- Middle upright of a three-leg transformer core, inside the middle coil.
- Above and below, it fits into V-notches in two yokes that are 138 deep and 380 apart. Each notch is 85 wide at its mouth and 42.5 deep, with 45° flanks.
- Every 6 mm of depth, the notches move 5 mm left or right of centre in turn. When the lower one lies to the right, the upper one lies to the left.
- The coil's bore is 89 x 144. It is lowered over the upright and wedged at front and rear with 3 mm strips.
- Flux: one phase, 3.75 V a turn at 50 Hz, about 1.5 T. Loss and hum should be low.
- 300 cores a year, one piece in each.

The upright has to pass one phase's flux and hand it to the yokes on both sides. Its section is 85 x 138, about 113 cm² of steel, and 3.75 / (4.44 × 50 × 0.0113) gives 1.5 T.

Each 0.3 mm strip of grain-oriented steel is sheared to a 90° point at both ends. The flux can then turn left or right across a 45° joint and run with the grain on either side of it. From tip to tip the strip is 465 long: the window's 380 and twice 42.5.

The tips are cut 5 mm off centre, to opposite sides at top and bottom. Turning a strip over therefore gives the other position, and a single shape fits all the notches. The strips lie in 230 books of two, 0.6 mm thick, every second one turned over, so that each joint is lapped by the books beside it. This keeps loss and hum low: a book of 6 mm would hold about 20 strips with their joints in line, and only the outermost ones would be lapped by a sheet beside them, while the rest would merely butt against the yokes. The yokes' notches move every 6 mm and have to follow, or the leg won't fit them. Their designer is asked for books of 0.6 mm in both yokes, and in the outer legs that meet them; the strips keep their shape.

The leg has no holes. It clears the coil's bore by 2 mm at each side.

CAD program (CadQuery, mm):

```python
"""Centre leg. The points are cut off centre, and every other book is turned over."""

import cadquery as cq

SIDES = (-1, 1)
LEG_W = 85
STACK = 138
WINDOW_H = 380
LAP = 10
BOOK_T = 0.6  # two sheets, so that the books beside them lap every joint


def lamination_stack(outline):
    """Sheared strips with 45 degree ends, stacked along y in books that lie half a lap to one side and the other."""
    stack = cq.Workplane("XZ")
    for k in range(round(STACK / BOOK_T)):
        book = (
            cq.Workplane("XZ")
            .workplane(offset=k * BOOK_T - STACK / 2)
            .polyline(outline(SIDES[k % 2] * LAP / 2))
            .close()
            .extrude(BOOK_T)
        )
        stack.add(book)
    return stack.combine()  # all in one go, as there are 230 books


half, z = LEG_W / 2, WINDOW_H / 2

result = lamination_stack(lambda shift: [(shift, -z - half), (half, -z - shift), (half, z - shift),
                                       (-shift, z + half), (-half, z + shift), (-half, shift - z)])
```
